Tipped by a thumb, this part chooses which way a ratchet wheel is driven, and passes 1 kN into its teeth in either direction. From its pivot, a 6.7 mm pin between cheeks 5 mm apart, the wheel's axis lies 27 mm in front (36 teeth of module 1 with 20° flanks, 38 mm over the tips, 4.7 mm wide), and a round-nosed plunger 4.7 mm across presses from behind along the centre line with about 3 N, its nose at 8.5 mm and free to yield by 1.5 mm. The cheeks reach 11 mm to either side of the pivot and the handle's bar begins 12 mm behind it; the part works greased, amid brake dust, and 8,000 are wanted yearly.

One rocker does the job of two pawls. Its flat front has a 1.3 mm horn at each end, and tipping it by 16° either way puts one horn into the wheel. The outer face of each horn drives. It lies at 25°, so the tooth's push passes about 3 mm from the pivot on the side that draws the horn in. The inner face slopes at 45°, and the teeth lift it on the back stroke.

At the back is a nose with flanks at 48° to the centre line. The plunger rests on one flank and holds that setting. Passing centre pushes it back by 1.3 mm, within its travel.

Thumb wings reach 16 mm to either side, 5 mm beyond the cheeks, with three small notches for grip.

All this is one flat outline, 4.6 mm thick with a 7 mm bore, which suits pressing and sintering from steel powder. Tips are rounded, and the horns are induction-hardened against wear.

The model, in FreeCAD:

```python
"""Pawl. A rocker: a flat front with a horn at each end, two thumb wings, and a nose at the back."""

from math import cos, radians, sin, tan

import FreeCAD as App
import Part
from FreeCAD import Vector

MODULE = 1
TEETH = 36
WHEEL_D = MODULE * (TEETH + 2)
PIVOT_X = 27
PAWL_T = 4.6
PAWL_BORE = 7
TILT = 16  # either way from the middle; there the flat front lies on the wheel's tips
FRONT = PIVOT_X * cos(radians(TILT)) - WHEEL_D / 2
HORN_Y, HORN_H, HORN_LAND, HORN_R = 7.6, 1.3, 0.25, 0.2
RAMP_ANGLE, DRIVE_ANGLE, DRIVE_L = 45, 25, 3  # slipping and driving face of a horn
WING_X, WING_Y, WING_W, WING_R = 1, 16, 4.5, 1.5  # thumb wings, standing out beyond the cheeks
NOTCHES, NOTCH_R, NOTCH_DEPTH = 3, 0.8, 0.35  # thumb serration
NOSE_X, NOSE_ANGLE, NOSE_R = 10, 48, 0.5  # each flank lies at that angle to the middle

ramp_top = Vector(-FRONT - HORN_H, HORN_Y + HORN_H / tan(radians(RAMP_ANGLE)), 0)
horn_tip = ramp_top + Vector(0, HORN_LAND, 0)
heel = horn_tip + Vector(cos(radians(DRIVE_ANGLE)), sin(radians(DRIVE_ANGLE)), 0) * DRIVE_L
wing = [Vector(WING_X - WING_W / 2, WING_Y, 0), Vector(WING_X + WING_W / 2, WING_Y, 0)]
waist = Vector(wing[1].x, (NOSE_X - wing[1].x) * tan(radians(NOSE_ANGLE)), 0)
upper = [Vector(-FRONT, HORN_Y, 0), ramp_top, horn_tip, heel, *wing, waist]
thumb = wing[0] - heel
outward = Vector(0, 0, 1).cross(thumb * (1 / thumb.Length))
notches = [heel + thumb * ((k + 0.8) / (NOTCHES + 1)) + outward * (NOTCH_R - NOTCH_DEPTH)
           for k in range(NOTCHES)]

outline = [Vector(p.x, -p.y, 0) for p in upper] + [Vector(NOSE_X, 0, 0)] + list(reversed(upper))
profile = Part.Face(Part.makePolygon(outline + [outline[0]]))
profile.translate(Vector(0, 0, -PAWL_T / 2))
pawl = profile.extrude(Vector(0, 0, PAWL_T))


def at_corners(edge, corners):
    """Test for upright edges at the given corners or their mirror images."""
    c = edge.CenterOfMass  # upright edges have theirs at mid-thickness, z = 0
    return any((Vector(c.x, abs(c.y), c.z) - p).Length < 0.01 for p in corners)


for corners, radius in ((wing + [waist], WING_R), ([Vector(NOSE_X, 0, 0)], NOSE_R), (upper[:3], HORN_R)):
    pawl = pawl.makeFillet(radius, [e for e in pawl.Edges if at_corners(e, corners)])

for p in notches:
    for side in (1, -1):
        pawl = pawl.cut(Part.makeCylinder(NOTCH_R, PAWL_T, Vector(p.x, side * p.y, -PAWL_T / 2)))
pawl = pawl.cut(Part.makeCylinder(PAWL_BORE / 2, PAWL_T, Vector(0, 0, -PAWL_T / 2)))

result = pawl
Part.show(result)
```
